One small circuit board is needed to plug onto a controller and take the robot's leads. Datum: the controller's corner beside its power jack; x along its length, y across its 53.3 mm width.

It plugs in with two strips of 0.64 mm square pins at 2.54 mm pitch: three pins centred at (40.6, 2.5) and eight centred at (54.6, 50.8). The socket next to the eight, which ends at x = 42.9 on the same row, must stay open for experiments. The USB socket and jack fill the space up to x = 12.1. A six-way socket centred at (57.2, 2.5), as high as the others, is not needed by the robot and may be used.

On top it takes three 3-way, one 4-way and one 2-way shrouded header, each 4.5 mm wide and 2 mm longer than its pins' pitch length, a capacitor with legs 2.5 mm apart and a surface-mount fuse. Plugs are pushed on and pulled off by finger, from above.

The two pin strips lie near opposite edges, so the board must span the controller's full width. It runs from x = 33 to 66 and is 1.6 mm FR4, etched and drilled, which is stiff enough to push plugs onto wherever pin strips carry it on both sides.

The corner beyond x = 43.5 toward the jack end is cut away from y = 44 upward. That leaves the neighbouring socket open, with 0.6 mm past its end.

The three 3-way headers stand in a row at x = 61, 14 mm apart. Each is 9.6 mm long, so 4.4 mm stays free between them. The 4-way and 2-way headers share a row at x = 48, and the fuse and capacitor share x = 38.

On the three-pin and eight-pin strips alone, the corner at x = 66, y = 0 has nothing under it. The line between their far ends passes x = 48.7 at the first 3-way header (y = 12.7) and x = 54.6 at the second (y = 26.7), so a push at x = 61 falls 12.3 and 6.4 mm outside it, and only the pins' grip keeps the board from tipping. So the board has six more 1 mm holes at 2.54 mm pitch, centred at (57.15, 2.54), with pads that join no track, for a six-pin strip in the free socket. That carries this edge out to x = 64.8, past the headers.

On the jack side the six-pin strip does not help. The line between the three-pin and eight-pin strips' near ends passes x = 41.6 at y = 33, so a push on a 2-way header in the fuse's row, at x = 38.1, falls 3.5 mm outside it. This header therefore stands at (48, 41), in the 4-way header's row: that is 5.1 mm inside the line, and leaves 4.7 mm free between the two headers.

Pin holes are 1 mm, because a 0.64 mm square pin measures 0.91 mm across its corners. The capacitor's are 0.8 mm. Corners are rounded to 1 mm.

The model, in build123d:

```python
"""Adapter board."""

from build123d import *

PITCH = 2.54
PCB = 1.6
UNO_W = 53.34
POWER_ROW, DIGITAL_ROW, PIN_5V, PIN_D7 = 2.54, 50.8, 38.1, 45.72
LOW_PINS = (PIN_D7 + 3.5 * PITCH, DIGITAL_ROW)  # the middle of D0 to D7
ADAPTER_X, ADAPTER_NOTCH = (33, 66), (43.5, 44)  # from and to; the notch leaves D8 to D13 free
ADAPTER_R, ADAPTER_HOLE = 1, 1
SERVO_ROW, SERVO_STEP, SONAR_ROW, FEED_Y = 61, 14, 48, 41
HEADERS = {  # middle, angle and pins of each strip
    "power": ((PIN_5V + PITCH, POWER_ROW), 0, 3),
    "signal": (LOW_PINS, 0, 8),
    "right": ((SERVO_ROW, UNO_W / 2 - SERVO_STEP), 90, 3),
    "neck": ((SERVO_ROW, UNO_W / 2), 90, 3),
    "left": ((SERVO_ROW, UNO_W / 2 + SERVO_STEP), 90, 3),
    "sonar": ((SONAR_ROW, UNO_W / 2), 90, 4),
    "feed": ((SONAR_ROW, FEED_Y), 90, 2),
    "support": ((57.15, POWER_ROW), 0, 6),  # joins no track; it carries the edge beside the 3-way headers
}
CAPACITOR, CAPACITOR_PITCH, CAPACITOR_HOLE = (PIN_5V, 14), 2.5, 0.8  # its plus leg; it steadies the servos' supply


def adapter_outline():
    (x0, x1), (notch_x, notch_y) = ADAPTER_X, ADAPTER_NOTCH
    return [(x0, 0), (x1, 0), (x1, UNO_W), (notch_x, UNO_W), (notch_x, notch_y), (x0, notch_y)]


with BuildPart() as board:
    with BuildSketch() as outline:
        Polygon(*adapter_outline(), align=None)
        fillet(outline.vertices(), ADAPTER_R)
        for at, turn, ways in HEADERS.values():
            with Locations(Location(at, turn)), GridLocations(PITCH, 0, ways, 1):
                Circle(ADAPTER_HOLE / 2, mode=Mode.SUBTRACT)
        with Locations(CAPACITOR), Locations((0, 0), (CAPACITOR_PITCH, 0)):
            Circle(CAPACITOR_HOLE / 2, mode=Mode.SUBTRACT)
    extrude(amount=PCB)

result = board.part
```
